We need the gland plate of a valve: it presses the stem packing down and carries the two bushings that stop the handle's travel. Datum: stem axis and the body's top face, z 0.

- Packing bore 32 mm; the packing's shoulder is at z −6.5. From there a soft guide neck rises 16 mm, 27.6 mm outside, round the 24.5 mm stem.
- Two 3/8 in studs (9.53 mm) at x ±30.5, with nuts pressing down through the bushings.
- Bushings 19 mm across, with pilots 13.95 × 3.5 mm round the studs; their 10.2 mm bore stays clear of the studs.
- A stop 40 mm across turns on your top face, at z 16.

Leave at least 3 mm to move down as the packing wears. A hard pull on the handle pushes each bushing sideways with 2.9 kN; of that, 2.07 kN must reach its stud as near the body as possible, because the studs bend. Outdoors, bare metal, 2,000 a year.

One piece has to press, guide and take the stop's force. I cast it in 316 and then machine it, with sleeve and bore in one chucking so that they run true to each other.

The plate is 11 mm thick, its underside at z 5, which leaves more than the 3 mm of take-up. An 11.5 mm sleeve, 31.9 mm across, reaches down to the packing. Its 27.7 mm recess takes the guide neck; above that the bore is 25.5 mm, clear of the stem.

Each stud hole has two steps. The upper 4 mm is bored to 14 mm for the bushing's pilot, and the lower 7 mm is 9.7 mm, close on the stud. So the sideways force goes into the plate and out to the stud low down, where its arm is short.

The middle is 42 mm across to carry the turning stop. The ends shrink to 10 mm radius, just over the bushings.

The model, in CadQuery:

```python
"""Compression plate.

Here z 0 is the plate's underside, 5 mm above the body's top face.
PACKING_FLOOR and PLATE_UNDER are heights above the centre of the valve's ball, which lies 98.5 mm below that face.
"""

from math import sqrt
import cadquery as cq

STEM_HOLE = 25.5
LINER_SEAT = 27.7
LINER_L = 16
PACKING_FLOOR = 75
LOWER_T = 2.5
UPPER_T = 4
VEE_RINGS = 3
VEE_T = 3.5
PACKING_TOP = PACKING_FLOOR + LOWER_T + VEE_RINGS * VEE_T + UPPER_T
GLAND_SPAN = 61
PLATE_UNDER, PLATE_T, PLATE_R, PLATE_END_R, SLEEVE_D = 103.5, 11, 21, 10, 31.9
PILOT_SEAT = 14
PILOT_DEEP = 4
GLAND_HOLE = 9.7
BREAK = 0.5  # chamfer at the mouth of each pilot's bore


def leg(radius, other):
    """The second coordinate of a point on a circle."""
    return sqrt(radius**2 - other**2)


GLAND_PLACES = [(-GLAND_SPAN / 2, 0), (GLAND_SPAN / 2, 0)]


def plate_outline():
    lean = (PLATE_R - PLATE_END_R) / (GLAND_SPAN / 2)
    x1, y1 = PLATE_R * lean, PLATE_R * leg(1, lean)
    x2, y2 = GLAND_SPAN / 2 + PLATE_END_R * lean, PLATE_END_R * leg(1, lean)
    end = GLAND_SPAN / 2 + PLATE_END_R
    return (
        cq.Workplane("XY")
        .moveTo(x1, y1)
        .lineTo(x2, y2)
        .threePointArc((end, 0), (x2, -y2))
        .lineTo(x1, -y1)
        .threePointArc((0, -PLATE_R), (-x1, -y1))
        .lineTo(-x2, -y2)
        .threePointArc((-end, 0), (-x2, y2))
        .lineTo(-x1, y1)
        .threePointArc((0, PLATE_R), (x1, y1))
        .close()
    )


sleeve = cq.Workplane("XY").circle(SLEEVE_D / 2).extrude(PACKING_TOP - PLATE_UNDER)
liner_seat = (
    cq.Workplane("XY", origin=(0, 0, PACKING_TOP - PLATE_UNDER))
    .circle(LINER_SEAT / 2)
    .extrude(LINER_L)
)

plate = (
    plate_outline()
    .extrude(PLATE_T)
    .union(sleeve)
    .faces(">Z")
    .workplane(origin=(0, 0, PLATE_T))
    .hole(STEM_HOLE)
    .cut(liner_seat)
    .pushPoints(GLAND_PLACES)
    .cboreHole(GLAND_HOLE, PILOT_SEAT, PILOT_DEEP)
)
plate = (
    plate.faces(">Z")
    .edges("%CIRCLE")
    .edges(cq.selectors.RadiusNthSelector(0))
    .chamfer(BREAK)
)

result = plate
```
